Each leg of a drone joins the hull at the side wall, through this fitting. Datum: the point on the wall's outer face 313 above the ground, at y 0, the beam's middle; y runs along the hull. Dimensions in mm.

- Leg: tube, 20 outside. Its axis passes 8.6 outboard at datum height and runs down and outward at 22° from the vertical.
- Wall: a round 22 hole, centred 2 below the datum.
- Inside, a cross beam offers a flat seat 9 below the datum, 16 wide, with M5 threads 14 and 39 inboard. A step in the beam stands 49 inboard, and a floor sheet lies 8 above the datum, with openings 10 wide over both threads for the screws' heads.
- Load: 216 N upward at the skid, 128 outboard of the wall, in a 3 g landing.
- The operator must be able to take the leg off from outside with hand tools.
- Two per aircraft, 400 a year; outdoors in all weathers.

The landing load bends the fitting most where it enters the hull: 216 N x 142 mm = 31 N m at the outer M5 screw. That sets the tongue.

- The tongue is 16 x 14 mm and 46 mm long. Its diagonal is 21.3 mm, so it just passes the 22 mm hole. Less the 5.5 mm screw hole, it sees about 89 MPa.
- Milling from solid 7075 keeps tongue, shoulder and socket in one piece, with a wide margin to yield.
- The socket holds 34 mm of leg, in a sleeve 24 mm outside with a wall of just under 2 mm.
- One M3 cross bolt retains the leg, between flats 23 mm apart. Drawing it frees the leg, while the tongue stays screwed to the beam.
- The shoulder outside is 25 mm wide, with edges rounded to 10 mm.
- The shoulder's heel reaches 18.6 mm below the datum, so that its face covers the whole of the wall's hole, which reaches 13 mm. With a flank parallel to the leg instead, the face would end at 12.1 mm and leave a crescent 0.9 mm high and 9 mm long open to the weather. The shoulder is sealed to the wall all round with a bead of neutral-cure silicone when it is fitted. Taking the leg off leaves the bead whole.

The M5 screws pass down through the tongue into the beam, so the seat takes the downward push at its inner end.

The part in build123d (millimetres):

```python
"""Leg elbow."""

import math
from build123d import *

HALF_W = 68
GLUE_GAP = 0.1
SPLAY = 22
SKID_X = 196
LEG_D = 20
FOAM_D = 35
ELBOW_Z, ELBOW_R, ELBOW_EDGE, ELBOW_HEAD, ELBOW_L, ELBOW_STOP, ELBOW_BOLT = 313, 12.5, 10, 14, 44, 10, 34
LEG_SLEEVE_D, BOLT_FLAT = 24, 11.5
TONGUE = (46, 16, 14)
TONGUE_Z = 311
TONGUE_SCREWS = (14, 39)


def sin(degrees):
    return math.sin(math.radians(degrees))


def cos(degrees):
    return math.cos(math.radians(degrees))


def tan(degrees):
    return math.tan(math.radians(degrees))


def polar(radius, degrees, centre=(0, 0)):
    return centre[0] + radius * cos(degrees), centre[1] + radius * sin(degrees)


UP = (Align.CENTER, Align.CENTER, Align.MIN)
SKID_Z = FOAM_D / 2
LEG_SPAN = (ELBOW_Z - SKID_Z) / cos(SPLAY)
ELBOW_X = SKID_X - LEG_SPAN * sin(SPLAY) - HALF_W


def along_leg(distance):
    """On the leg's axis, this far below the elbow's centre, z down the leg; in the elbow's coordinates."""
    return Pos(ELBOW_X, 0, 0) * Rot(0, 180 - SPLAY, 0) * Pos(0, 0, distance)


# From the side wall: a socket for the leg, a rounded shoulder, and a tongue that reaches in to the beam. The leg comes out when its cross bolt is drawn
centre = (ELBOW_X, 0)
mouth = polar(ELBOW_HEAD, SPLAY - 90, centre)
heel, outer = (0, mouth[1] - mouth[0] * tan(SPLAY)), polar(ELBOW_R, SPLAY, mouth)      # the heel covers the wall's hole; a bead of silicone seals the shoulder's edge
with BuildPart() as part:
    with BuildSketch(Plane.XZ):
        with BuildLine():
            Polyline((ELBOW_X, ELBOW_R), (0, ELBOW_R), heel, outer, polar(ELBOW_R, SPLAY, centre))
            CenterArc(centre, ELBOW_R, SPLAY, 90 - SPLAY)
        make_face()
    extrude(amount=ELBOW_R, both=True)
    back = [e for f in part.faces().filter_by(Axis.Y) for e in f.edges() if e.center().Z > ELBOW_R / 2 or e.center().X > ELBOW_X + ELBOW_R]
    fillet(back, ELBOW_EDGE)
    with Locations(along_leg(ELBOW_HEAD)):
        Cylinder(LEG_SLEEVE_D / 2, ELBOW_L - ELBOW_HEAD, align=UP)
    with Locations((0, 0, TONGUE_Z - ELBOW_Z)):
        Box(*TONGUE, align=(Align.MAX, Align.CENTER, Align.CENTER))
        with Locations(*[(-x, 0) for x in TONGUE_SCREWS]):
            Cylinder(2.75, TONGUE[2], mode=Mode.SUBTRACT)
    with Locations(along_leg(ELBOW_STOP)):
        Cylinder(LEG_D / 2 + GLUE_GAP / 2, ELBOW_L, align=UP, mode=Mode.SUBTRACT)
    chamfer([e for e in part.edges().filter_by(GeomType.CIRCLE) if abs(e.radius - LEG_D / 2 - GLUE_GAP / 2) < 1e-3 and e.center().Z < -ELBOW_L / 2], 0.4)
    with Locations(*[along_leg(ELBOW_BOLT) * Rot(a, 0, 0) * Pos(0, 0, BOLT_FLAT) for a in (90, -90)]):
        Cylinder(4, 2, align=UP, mode=Mode.SUBTRACT)
        Cylinder(1.55, 6, mode=Mode.SUBTRACT)

result = part.part
```
